This short input shaft brings a belt's drive to the strain wave gear of a robot's wrist. Positions are in mm from its inner end.

- Inner bearing 4 × 9 × 4, at 0 to 4.
- A ring of screw heads stands round the shaft from 4 to 9 and leaves a circle 10.5 mm wide.
- The gear's input hub, bore 8, lies at 12.9 to 24 and needs a stop on its inner side. An M3 set screw holds it at 15.2.
- Lip seal for an 8 mm shaft, at 25 to 29, with grease inside it.
- Outer bearing 8 × 16 × 5, at 29.4 to 34.4, fixed with retaining compound.
- Belt pulley, bore 8, 28.6 mm pitch diameter, centred at 41.65, with an M3 set screw there.
- Torque 0.7 N m peak, up to 3,200 rpm, reversing.
- 300 a year.

Torque enters at the pulley and leaves at the gear's hub, so only that length needs the full 8 mm: 16 × 700 / (π × 8³) = 7 MPa. The inner end merely steadies the shaft.

I turn it from C45 bar, 47.4 mm long. C45 can be hardened where the lip runs, and that stretch is then ground. Hub, seal, bearing and pulley all slide on from the outer end over one diameter of 7.98 mm.

A collar 10.5 mm across and 3 mm thick stops the hub at 12.9. It begins at 9.9, just clear of the screw heads. Between the heads the shaft narrows to 5.5 mm, which leaves 2.5 mm all round. The last 4 mm are a journal for the small bearing.

Two flats, about 0.5 mm deep and 4 mm wide, lie under the set screws. They take the torque, and the burrs that a screw raises stay below the diameter, so hub and pulley come off again.

The model, in CadQuery:

```python
"""Bend shaft. z runs outward from the wrist's centre, and the shaft's inner end lies at z = 24.6."""

import cadquery as cq

LEAD_IN = 0.5
SHORT_LEAD_IN = 0.3  # on narrow steps
SMALL_FIT = 0.006
SPLINE_W = 6.5
CUP_DEPTH = 21.4
HUB_TOP = 11.1
SET_SCREW_Z = 8.8
SHAFT_FLAT = 3.5
BEND_FLOOR = 21
BELT_Y = 66.25
BEND_SEAT = BEND_FLOOR + CUP_DEPTH
BEND_GENERATOR_Z, WRIST_SHAFT_D = BEND_SEAT + SPLINE_W - 0.3, 7.98  # the gear's input hub points toward the shaft's inner end; the shaft is hardened under its seal, and ground
BEND_SHAFT = [(4 - SMALL_FIT, 28.6), (5.5, 34.5), (10.5, BEND_GENERATOR_Z - HUB_TOP), (WRIST_SHAFT_D, 72)]  # turned about z, in steps of (diameter, up to z)
START = 24.6

(r0, z0), (r1, z1), (r2, z2), (r3, z3) = [(d / 2, z) for d, z in BEND_SHAFT]

# The (radius, z) corners of the turned piece, with a lead-in on every outer edge
section = [
    (0, START),
    (r0 - LEAD_IN, START),
    (r0, START + LEAD_IN),
    (r0, z0),
    (r1 - SHORT_LEAD_IN, z0),
    (r1, z0 + SHORT_LEAD_IN),
    (r1, z1),
    (r2 - LEAD_IN, z1),
    (r2, z1 + LEAD_IN),
    (r2, z2 - SHORT_LEAD_IN),
    (r2 - SHORT_LEAD_IN, z2),
    (r3, z2),
    (r3, z3 - LEAD_IN),
    (r3 - LEAD_IN, z3),
    (0, z3),
]
shaft = cq.Workplane("XZ").polyline(section).close().revolve(360, (0, 0, 0), (0, 1, 0))

# Flats for the set screws
flats = (
    cq.Workplane("YZ", origin=(SHAFT_FLAT, 0, 0))
    .pushPoints([(0, BEND_GENERATOR_Z - SET_SCREW_Z), (0, BELT_Y)])
    .rect(10, 4)
    .extrude(1)
)

result = shaft.cut(flats)
```
